Background: a breaker's spring mechanism is built on a 4 mm steel back plate, which bolts to the end wall of a sealed stainless lid. Four spacers on that wall carry it.

Requirements:
- Hold the plate 12 mm off the wall. A 6 mm thick hand lever swings in this gap.
- Take an M10 × 16 bolt each, through an 11 mm hole in the plate and a 2.2 mm spring washer.
- Seen from the mechanism, the bolts lie at (−150, −40), (−102, 14), (108, −40) and (108, 14) mm from the main shaft's axis.
- The four seats must lie in one plane, square to the shaft's bearings, although welding warps the wall.
- The mechanism turns the shaft with 160 N·m, and the spacers take the reaction. The farthest, at 155 mm, gets 160 × 0.155 / 0.0598 = 415 N sideways, where 0.0598 m² is the sum of the squared distances.
- The wall may not be pierced, as it keeps out rain.
- Make 2,400 a year.

Each spacer is a plain ring, turned from 304 bar so that it can be welded to the stainless wall. It is Ø25 and 12 mm long, which leaves 3 mm on either side of a lever running in the middle of the gap.

The M10 thread goes right through the spacer, which is simple to tap, and the wall behind stays whole. The bolt passes the plate and the washer and has 16 − 4 − 2.2 = 9.8 mm left. So it holds by almost its own diameter and stops 2.2 mm short of the wall.

Inside its chamfer, the seat is Ø24 round an 11 mm hole: π/4 × (24² − 11²) = 357 mm². Clamped on that face, the plate passes the 415 N on by friction.

Spacers that were turned to length would still follow the warped wall. They are therefore welded on with some extra length, and all four are faced together in the finished lid, square to the bearings' line.

The part in CadQuery (millimetres):

```python
"""Standoff. The plate's seat is at z = 0 and the lid's wall at z = 12; stock is the extra length on the seat. The four are faced together in the welded lid, square to the bearings' line."""

import cadquery as cq

LID_L = 640
BOX_X = -332
STANDOFF_D = 25

stock = 0

standoff = (
    cq.Workplane("XY")
    .workplane(offset=-stock)
    .circle(STANDOFF_D / 2)
    .circle(10 / 2)  # tapped M10
    .extrude(stock - BOX_X - LID_L / 2)
)
for end, edge in (("<Z", 0.5 + stock), (">Z", 0.5)):
    standoff = standoff.faces(end).edges(cq.selectors.RadiusNthSelector(-1)).chamfer(edge)

result = standoff
```
